This is the last piece of a robot arm, to which users bolt their tools. Datum: its seam with the last joint, z = 0.

- Joint: 90 mm across, with a spigot 65.9 mm across and 6 mm long. Twelve M3 screws stand on a 74 mm circle, at 15° and every 30°. One M3 alignment screw comes in radially at 0°, 4.2 mm from the seam.
- Tool face at z = 30.7 mm, to ISO 9409-1-50-4-M6: 63 mm spigot, 31.5 mm recess, four M6 threads on a 50 mm circle at 45° and every 90°, and a 6 mm dowel hole at 0°.
- Inside: a circuit board 60 mm across on two M3 screws 48 mm apart, at 90 and 270°.
- At the side, 0° and z = 13: a socket with M8 x 0.5 thread and a 10 mm collar.
- Tool of 10 kg; up to 56 N m.
- IP54; no wider than the joint.
- 1,500 a year.

Spigot, recess and seam bore must share one axis, so the piece is turned from 6061-T6 bar. The threads, dowel hole and side are then milled. Anodising guards a face that sees many tool changes; the seam's face stays bare to carry the earth.

Depth is the tight dimension. From the seam, a room 66 mm across and 17.6 mm deep takes the joint's spigot and the board. That leaves 13.1 mm under the tool face. The M6 threads are 8 mm deep and their drill points end at 12 mm, so 1.1 mm stays closed and no water gets in along a screw. Under the 6 mm recess the floor is still 7.1 mm thick.

The wall round the room is 12 mm, enough for the M3 seam threads. At the side a flat 43 mm from the axis and 10.4 mm high seats the socket's collar, and its bore runs through into the room for the leads.

The part in CadQuery (millimetres):

```python
"""Tool flange. z runs from the seam to the tool face, which is ISO 9409-1-50-4-M6."""

import cadquery as cq

TOOL_OFFSET = 92.2

# The small joint's sizes at the seam
R = 45  # barrel and side port
CENTRE = 61.5  # output face to the side port's axis
PILOT_R = 33
SEAM_R = 37
SEAM_SCREW = 3
SEAM_THREAD = 8.5
LEAD_IN = 0.5
SEAM_SCREWS = 12  # as many as the gear has at its output, whose screws go in through the keyholes
ALIGN_Z = 4.2
ALIGN_SEAT = 7.5
TOOL, TOOL_EDGE, TOOL_ROOM = TOOL_OFFSET - CENTRE, 2, 17.6
ISO_CIRCLE_R, ISO_SPIGOT_R, ISO_RECESS_R, ISO_STEP, ISO_RECESS, ISO_DOWEL = 25, 31.5, 15.75, 6.5, 6, (6, 6)  # ISO 9409-1-50-4-M6
ISO_THREAD, TOOL_BOARD_THREAD, SOCKET_BORE = 8, 6.7, 13  # depths
SOCKET_Z, SOCKET_FLAT, SOCKET_FLAT_WIDTH = 13, 43, 10.4
TOOL_BOARD_SCREWS = 48
PITCH = {3: 0.5, 6: 1}
TAP_DRILL = {3: 2.5, 6: 5}
COUNTERBORE = {3: 6}


def turned(points):
    """Revolves a half section about z. A corner is (r, z)."""
    return cq.Workplane("XZ").polyline(points).close().revolve(360, (0, 0, 0), (0, 1, 0))


def drill_depth(size, thread):
    return thread + 2.5 * PITCH[size]


def blind_hole(places, d, depth, drill, drilled):
    """A tapped or reamed hole down from each place, with its drilled end."""
    hole = turned([(0, 0), (d / 2, 0), (d / 2, -depth), (drill / 2, -depth),
                   (drill / 2, -drilled), (0, -drilled - 0.3 * drill)]).val()
    return places.eachpoint(lambda place: hole.moved(place), useLocalCoordinates=True)


def tapped(places, size, thread):
    return blind_hole(places, size, thread, TAP_DRILL[size], drill_depth(size, thread))


def reamed(places, d, depth):
    return blind_hole(places, d, depth, round(d) - 0.2, depth + 1)


shoulder = TOOL - ISO_STEP
flange = turned([
    (0, TOOL_ROOM), (PILOT_R, TOOL_ROOM),
    (PILOT_R, LEAD_IN), (PILOT_R + LEAD_IN, 0),
    (R - LEAD_IN, 0), (R, LEAD_IN),
    (R, shoulder - TOOL_EDGE), (R - TOOL_EDGE, shoulder),
    (ISO_SPIGOT_R, shoulder),
    (ISO_SPIGOT_R, TOOL - LEAD_IN), (ISO_SPIGOT_R - LEAD_IN, TOOL),
    (ISO_RECESS_R + LEAD_IN, TOOL), (ISO_RECESS_R, TOOL - LEAD_IN),
    (ISO_RECESS_R, TOOL - ISO_RECESS), (0, TOOL - ISO_RECESS),
])

# The half of a seam that holds the screws: threads and alignment screw
seam_places = cq.Workplane("YX").polarArray(SEAM_R, 180 / SEAM_SCREWS, 360, SEAM_SCREWS)
flange = flange.cut(tapped(seam_places, SEAM_SCREW, SEAM_THREAD))
alignment_seat = cq.Workplane("YZ", origin=(PILOT_R + ALIGN_SEAT, 0, ALIGN_Z))
flange = flange.cut(alignment_seat.circle(1.5).extrude(-ALIGN_SEAT - 0.5))
flange = flange.cut(alignment_seat.circle(COUNTERBORE[3] / 2).extrude(R - PILOT_R))

tool_face = cq.Workplane("XY", origin=(0, 0, TOOL))
flange = flange.cut(tapped(tool_face.polarArray(ISO_CIRCLE_R, 45, 360, 4), 6, ISO_THREAD))
flange = flange.cut(reamed(tool_face.pushPoints([(ISO_CIRCLE_R, 0)]), *ISO_DOWEL))

tool_board_screws = cq.Workplane("YX", origin=(0, 0, TOOL_ROOM)).pushPoints(
    [(-TOOL_BOARD_SCREWS / 2, 0), (TOOL_BOARD_SCREWS / 2, 0)])
flange = flange.cut(tapped(tool_board_screws, 3, TOOL_BOARD_THREAD))

socket_flat = cq.Workplane("XY", origin=(SOCKET_FLAT, 0, SOCKET_Z)).box(
    R + 1 - SOCKET_FLAT, R, SOCKET_FLAT_WIDTH, centered=(False, True, True))
flange = flange.cut(socket_flat)
# M8 x 0.5 for the tool socket
socket = cq.Workplane("YZ", origin=(SOCKET_FLAT, 0, SOCKET_Z)).circle(4).extrude(-SOCKET_BORE)
flange = flange.cut(socket)

result = flange
```
